Could you draw the cover for the back of a toy robot's right hand? It closes the open underside of the palm and keeps the thumb's pin from sliding out.

Zero is the middle of the wrist end; y points away from the fingers, z toward the palm. The palm is 20 mm wide down to y = -14.8. From there the knuckle block is 22.8 mm wide and reaches z = -7.2 as far as y = -20.2, where a knuckle ridge begins. A wrist plate reaches z = -6 at y = -0.2 to -1.5; its corners are cut off at 45°, from 8.5 mm off the middle at z = -6 up to z = -4.5 at its sides. The forearm's end face lies at y = 0.15, and the hand turns against it. From the palm a hollow post, bored 2.4 mm, comes down to z = -4 at (0, -12.5). Its seat for a screw's head is at z = -2.4.

The thumb's pin is 2 mm thick and lies across the hand at y = -4.6, z = 3.8. Its free end is 9.8 mm from the middle, and its hole is open to the side.

Keep within z = -13 and 14 mm to each side. It must stay on at a 90 N pull. Number: 200,000 a year.

The cover is a hood with two side walls. At the thumb's pin they rise to about z = 4.3, over most of its end. The wall stands about 0.85 mm beyond the pin's end, so the pin can't leave its hole and needs no glue.

One 2 × 6 mm tapping screw comes through the palm's post into a 4 mm boss, whose end meets the post at z = -4. With about 2.8 mm of full thread, 90 N gives 90 / (π × 2 × 2.8) = 5 MPa in the ABS.

Past y = -14.5 the hood narrows to a tongue over the knuckle block and ends before the ridge. The back lies at z = -10.5 at its deepest.

It is injection moulded. The inside of the walls leans 3.2°, because the core runs on there and shuts off on the cavity. The inside corners are bevelled along the skin, which keeps about 1.2 mm of wall. Three small dimples decorate the back.

CAD program (CadQuery, mm):

```python
"""Right hand cover. It is drawn with its back up, then turned over; z = 0 of the finished solid is z = 5 of the brief."""

import math
import cadquery as cq

SEAM = 0.1  # the skin is trimmed at this level; the room then cuts the rims back further
UNDER, OVER = -1, 45  # forms and cuts begin under the seam and end over the crown
DRAFT = 1.2
PIN_DRAFT = 0.55
SHUT_OFF = 3.2
PILOT_D = 1.6
BOSS_D = 4
PALM_W = 10
PALM_SCREW, PALM_SEAT = (0, -12.5), -4
HOOD_BASE = 5
HOOD = [(-20.2, 0, 13.9, (7, 13.7), (10.8, 12.2), 11.7), (-13, 2, 15.5, (7, 15.3), (11.4, 13.4), 12.3), (-8, 3, 15.4, (7, 15.2), (11.3, 13.2), 12.2), (-0.1, 0, 12.8, (7, 12.7), (11, 11), 11.7)]
HOOD_PLAN = [(0, -19.9), (4.6, -19.8), (7, -18.8), (8.1, -16.8), (8.4, -14.5), (14, -14.5), (14, 1), (0, 1)]
HOOD_BEVEL = [(2, 9.2), (-8, 12), (-23, 12)]  # place, and the level at which the bevel of the inside corners leaves the sides: it follows the skin


def tan(degrees):
    return math.tan(math.radians(degrees))


def both(points):
    """A symmetric outline from its right half."""
    whole = [*points, *((-x, y) for x, y in reversed(points) if x)]
    return [(x, y) for (x, y), before in zip(whole, whole[-1:] + whole) if x or y != before[1]]


def oblong(x0, x1, y0, y1):
    return [(x0, y0), (x1, y0), (x1, y1), (x0, y1)]


def eased(lines, easing):
    """These polylines with each corner eased over that distance, as the poles of chains of parabolas: start, pole, knot, pole, ... end."""
    steps = [sum((line[i + 1] - line[i]).Length for line in lines) / len(lines) for i in range(len(lines[0]) - 1)]
    places = [(0, 0)]
    for i, step in enumerate(steps):
        first, last = (min(e / step, 0.5) if 0 < k < len(steps) else 0 for k, e in ((i, easing[i]), (i + 1, easing[i + 1])))
        straight = (1 - first - last) * step > 0.6 or not (first and last)
        places += [(i, first)] * bool(first) + [(i, (first + 1 - last) / 2), (i, 1 - last)] if straight else [(i, first / (first + last))]
        places += [(i, 1)] * bool(last)
    return [[line[i] + (line[i + 1] - line[i]) * t for i, t in places] for line in lines]


def parabola(poles, t):
    """The point at t of the parabola with these three poles."""
    a, b, c = poles
    return a * (1 - t) ** 2 + b * (2 * t * (1 - t)) + c * t**2


def patch(poles):
    """The face of a net of 3 x 3 poles: ruled where it is straight one way, else filled in between its four parabolas."""
    columns = [list(column) for column in zip(*poles)]
    for first, middle, last in (poles, columns):
        if all(((a + c) * 0.5 - b).Length < 1e-7 for a, b, c in zip(first, middle, last)):
            return cq.Face.makeRuledSurface(cq.Edge.makeBezier(first), cq.Edge.makeBezier(last))
    sides = [poles[0], columns[2], poles[2][::-1], columns[0][::-1]]
    rim = cq.Wire.assembleEdges([cq.Edge.makeBezier(side) for side in sides])
    places = (0.25, 0.5, 0.75)
    inner = [parabola([parabola(row, u) for row in poles], v) for u in places for v in places]
    return cq.Face.makeNSidedSurface([rim], inner)


def trunk(rows, corners):
    """A symmetric sculpted body, lofted up y through rows (height, easing, depth in the middle, (x, depth) ..., half width); corners eases the corners of each row."""
    net, easing = [], [row[1] for row in rows]
    for y, _, d, *side, w in rows:
        points = [(-w, 0), *((-x, z) for x, z in reversed(side)), (0, d), *side, (w, 0)]
        row = [cq.Vector(x, y, z) for x, z in points]
        for end, beside in ((0, 1), (-1, -2)):
            run = row[end] - row[beside]
            row[end] = row[beside] + run * ((UNDER - row[beside].z) / run.z)
        net.append(row)

    # drafted end faces
    for way, level in ((1, rows[0][0]), (-1, rows[-1][0])):
        def height(p):
            return way * (p.y - level) - p.z * tan(DRAFT)
        kept = next(i for i in range(1, len(net)) if min(map(height, net[i])) > 0.5)
        edge = []
        for line in zip(*net):
            a, b = next((a, b) for a, b in zip(line, line[1:]) if height(b) > 0)
            edge.append(a + (b - a) * (height(a) / (height(a) - height(b))))
        net, easing = [edge, *net[kept:]][::-1], [0, *easing[kept:]][::-1]

    lines = eased(list(zip(*eased(net, [0, *corners[:0:-1], *corners, 0]))), easing)
    patches = [patch([line[j:j + 3] for line in lines[i:i + 3]]) for i in range(0, len(lines) - 1, 2) for j in range(0, len(lines[0]) - 1, 2)]
    rims, arches = ([[cq.Edge.makeBezier(list(poles[k:k + 3])) for k in range(0, len(poles) - 1, 2)] for poles in (grid[0], grid[-1])] for grid in (lines, list(zip(*lines))))
    chords = [cq.Edge.makeLine(lines[0][k], lines[-1][k]) for k in (0, -1)]
    outlines = [rims[0] + rims[1] + chords, *([*arch, chord] for arch, chord in zip(arches, chords))]
    caps = [cq.Face.makeFromWires(cq.Wire.assembleEdges(edges)) for edges in outlines]
    return cq.Solid.makeSolid(cq.Shell.makeShell([*patches, *caps]))


def ring(points, z, grow=0.0):
    """An outline at level z, grown all round."""
    corners = [cq.Vector(*p) for p in points]
    hand = math.copysign(1, sum(a.cross(b).z for a, b in zip(corners, corners[1:] + corners[:1])))
    ways = [(b - a).normalized() for a, b in zip(corners, corners[1:] + corners[:1])]
    outs = [cq.Vector(w.y, -w.x) * hand for w in ways]
    corners = [c + (outs[i - 1] + outs[i]) * (grow / (1 + outs[i - 1].dot(outs[i]))) for i, c in enumerate(corners)]
    return cq.Wire.makePolygon([cq.Vector(c.x, c.y, z) for c in corners], close=True)


def pad(points, z0, z1, true_at, grow=0.0, draft=DRAFT):
    """An outline raised from z0 to z1, narrowing by the draft; it has its drawn size at true_at."""
    return cq.Solid.makeLoft([ring(points, z, grow - (z - true_at) * tan(draft)) for z in (z0, z1)], True)


def post(at, d, z0, z1, draft=PIN_DRAFT):
    """A round boss or well, d across at z0, that widens toward z1."""
    return cq.Solid.makeCone(d / 2, d / 2 + (z1 - z0) * tan(draft), z1 - z0, cq.Vector(*at, z0), cq.Vector(0, 0, 1))


def across(points, half):
    """A profile of (y, z) drawn out along x to both sides."""
    return cq.Workplane("YZ").polyline(points).close().extrude(half, both=True)


def hood_skin():
    skin = cq.Workplane(obj=trunk(HOOD, [3, 3, 1.5])).intersect(pad(both(HOOD_PLAN), UNDER - 1, 30, true_at=15))
    for x in (-2.8, 0, 2.8):
        skin = skin.cut(post((x, -11.5), 1.1, 15, 17, 30))
    return skin.cut(cq.Workplane("XY", origin=(0, 0, SEAM - 50)).box(400, 600, 50, centered=(True, True, False)))


def hood_room():
    seat = HOOD_BASE - PALM_SEAT
    gables = [both([(0, UNDER - 1), (PALM_W + 2, UNDER - 1), (PALM_W + 2, level - 2), (0, level + PALM_W)]) for _, level in HOOD_BEVEL]
    roof = cq.Solid.makeLoft([cq.Wire.makePolygon([cq.Vector(x, y, z) for x, z in gable], close=True) for (y, _), gable in zip(HOOD_BEVEL, gables)], True)
    upper = (
        across([(1.5, UNDER), (0.8, 11.1), (-1.8, 11.3), (-8, 13.4), (-14, 13.4), (-21, 12.3), (-21.8, UNDER)], 15)
        .intersect(pad(oblong(-PALM_W, PALM_W, -25, 5), UNDER - 1, 15.4, 11, grow=0.1, draft=SHUT_OFF))
        .intersect(roof)
    )
    # the bounds of the lower core lean, to shut off on the cavity
    lower = (
        across([(1.6, UNDER), (1.2, 2), (-6, 0.4), (-9, 3.6), (-14.5, 7.4), (-22, 7.6), (-22.5, UNDER)], 17)
        .intersect(pad(oblong(-16, 16, -25, 5), UNDER - 1, OVER, UNDER, draft=SHUT_OFF))
    )
    pilot = cq.Workplane("XY", origin=(*PALM_SCREW, seat - 1)).circle(PILOT_D / 2).extrude(6)
    return (
        upper.union(lower)
        .cut(post(PALM_SCREW, BOSS_D, seat, OVER))  # boss for the palm's screw
        .union(pilot)
    )


# the cover is turned over
cover = hood_skin().cut(hood_room()).rotate((0, 0, 0), (0, 1, 0), 180)

result = cover
```
